A throwable robot lands on its wheels. This piece fills the hull-side half of a wheel and must soak up its share of the fall.

Datum: the wheel's middle plane, z negative toward the hull; mm.
- Hub: rigid bell, radius 22.2 at z = 0 and 22.6 at -21.5, where a brim of 26.5 radius begins.
- Drum: flexible skin, bore radius 55; a ridge inside it reaches in to radius 50 up to z = -3.8 and fades out at -5.
- Side shell's inner face: z = -25.6 from radius 47 to 53.8; -16.5 from radius 31 to 38.4; slopes between, and from radius 31 down to z = -22.5 at radius 27.9, just outside the hub's brim. Its rim, from radius 53.85, reaches in to z = -21.
- A second energy-absorbing half meets it at z = 0.
- A fall on two wheels brings each 59 J; wheel travel 25 at most, axle force about 4.5 kN.
- -40 to 55 °C; 1,200 a year.

Energy has to be taken in 25 mm and the wheel has to recover, which suits expanded polypropylene at 150 g/l. It is moulded from beads and fills the space between hub, drum and shell, so no skin is left unsupported.

Solid foam would be too hard. Twelve pockets open at z = 0 and leave spokes 4.4 wide. At 37.5 radius these fill 53 of 236 mm at the pockets' mouth, or 22% of the way round. Twelve keep the landing much the same wherever the wheel has stopped.

The pockets run from 29 to 46 radius, so closed rings remain at the hub and under the drum to spread the load. They are 13.4 deep, which leaves 3.1 over the shell's valley. This floor is closed all round, and the draft widens the spokes to 5.1 where they meet it, so foam fills 38% of the whole section at 37.5 radius. Their sides have 1.5 degrees of draft and rounded corners.

The bore follows the bell with 0.05 for adhesive, so foam bears all round it. Toward the shell the outside grows to 0.1 over the drum's bore radius and presses in. Travel and force need a drop test.

CAD program (build123d, mm):

```python
"""Inner wheel core."""

import math
from build123d import *

TRACK_X = 105  # middle of each track
WHEEL_R, DRUM_R = 55.3, 56
DRUM_HALF = 24
GROOVE_R, GROOVE_MOUTH, GROOVE_FLOOR = 51.2, 8.3, 6
SKIN, ROOT_R = 1, 0.6  # the wheel's wall
DRUM_BORE_R = DRUM_R - SKIN
SPIGOT_R, SPIGOT_L = DRUM_BORE_R - 0.05, 3  # dome and dish enter the drum
DISH_Z, VALLEY_Z = -26.6, -17.5
BELL_R, BELL_T, BELL_WEB, BELL_DRAFT = 22, 0.8, (4, 1.2), 0.6  # the hub's bell round the nose; its web at the boss and at the rim
BRIM_R = 26.5
BRIM_Z = -22.5
BRIM_T = 1
SPOKES, SPOKE_W, SPOKE_SPAN, SPOKE_ROOT, CORE_DEEP = 12, 4.4, (29, 46), 4.2, (13.4, 26.4)  # between the pockets of the inner and the outer core
WEB_POCKETS = (9, 7.6, 17.6)  # for the wheel's other half; here they fall inside the bore and cut nothing: count, diameter, radius
BOND = 0.05
HALF_W = 64
NOSE_END = 49.5
END_PLAY = 0.15
THRUST_T = 1
WHEEL_AT = TRACK_X - HALF_W
HUB_AT = NOSE_END + THRUST_T + END_PLAY
HUB_FROM = HUB_AT - WHEEL_AT
CUT = Mode.SUBTRACT


def outline(corners):
    """A face through corners (u, v), or (u, v, radius) where a corner is rounded."""
    points, spans = [Vector(*c[:2]) for c in corners], []
    for k, (corner, p) in enumerate(zip(corners, points)):
        if len(corner) == 2:
            spans.append([p])
            continue
        a, b = (points[k - 1] - p).normalized(), (points[(k + 1) % len(points)] - p).normalized()
        half = math.acos(a.dot(b)) / 2
        leg = corner[2] / math.tan(half)
        spans.append([p + a * leg, p + (a + b).normalized() * (corner[2] / math.sin(half) - corner[2]), p + b * leg])
    edges = []
    for span, following in zip(spans, spans[1:] + spans[:1]):
        if len(span) == 3:
            edges.append(Edge.make_three_point_arc(*span))
        if (following[0] - span[-1]).length > 1e-6:
            edges.append(Edge.make_line(span[-1], following[0]))
    face = Face(Wire(edges))
    return face if face.normal_at().Z > 0 else -face


def beside(corners, by):
    """The corners of a line that runs so far to the right of another."""
    points = [Vector(*c[:2]) for c in corners]
    ways = [(b - a).normalized() for a, b in zip(points, points[1:])]
    moved = []
    for corner, p, a, b in zip(corners, points, ways[:1] + ways, ways + ways[-1:]):
        p += Vector((a + b).Y, -(a + b).X) * by / (1 + a.dot(b))
        moved.append((p.X, p.Y, *(r + math.copysign(by, a.cross(b).Z) for r in corner[2:])))
    return moved


def both_sides(half):
    """The corners of one side, followed by their mirror image."""
    return half + [(-c[0], *c[1:]) for c in reversed(half)]


BELL_MOUTH = BELL_R + BELL_DRAFT
RIDGE = [(GROOVE_R - SKIN - 0.1, GROOVE_FLOOR / 2 + 0.8), (DRUM_BORE_R - 0.2, GROOVE_MOUTH / 2 + 0.8)]  # the groove's back, inside the drum
DISH_FACE = [(WHEEL_R, -DRUM_HALF), (WHEEL_R, DISH_Z, 1.6), (46.5, DISH_Z, 5), (38, VALLEY_Z, 3), (BRIM_R + 5, VALLEY_Z, 1.5), (BRIM_R + 2, BRIM_Z - SKIN, 2), (BELL_MOUTH - BELL_T, BRIM_Z - SKIN)]
DISH_BACK = [(SPIGOT_R - 1.1, DISH_Z + SKIN, ROOT_R), *beside(DISH_FACE, SKIN)[2:]]
CORE_RIM = [(RIDGE[0][0] - 0.3, 0), (RIDGE[0][0] - 0.1, RIDGE[0][1] + 0.1), (DRUM_BORE_R - 0.25, RIDGE[1][1] + 0.2, 1), (DRUM_BORE_R + 0.1, DRUM_HALF - SPIGOT_L - 0.2), (SPIGOT_R - 1.15, DRUM_HALF - SPIGOT_L - 0.2)]
CORE_BORE_R = BELL_MOUTH + BOND + BELL_DRAFT * (BRIM_Z + BRIM_T) / (HUB_FROM + BELL_WEB[1] - BRIM_Z - BRIM_T)  # where the two cores meet


def make_core(profile, depth):
    """One half of the foam, bonded to the hub and pressed into the drum; its pockets set how hard it lands"""
    half = math.pi / SPOKES
    with BuildPart() as core:
        with BuildSketch(Plane.XZ):
            add(outline(profile))
        revolve(axis=Axis.Z)
        with BuildSketch():
            with PolarLocations(0, SPOKES):
                add(outline(both_sides([((r * math.sin(half) - SPOKE_W / 2) / math.cos(half), r, SPOKE_ROOT) for r in SPOKE_SPAN])))
            with PolarLocations(WEB_POCKETS[2], WEB_POCKETS[0]):
                Circle(WEB_POCKETS[1] / 2)
        extrude(amount=abs(depth), dir=(0, 0, math.copysign(1, depth)), taper=1.5, mode=CUT)
    return core.part


bore = [(BRIM_R + 1.8, BRIM_Z + BRIM_T, 1), (BELL_MOUTH + BOND, BRIM_Z + BRIM_T, 1.2), (CORE_BORE_R, 0)]

result = make_core([(r, -z, *rest) for r, z, *rest in CORE_RIM] + [(SPIGOT_R - 1.3, DISH_Z + SKIN, 1), *DISH_BACK[1:-2], *bore], -CORE_DEEP[0])
```
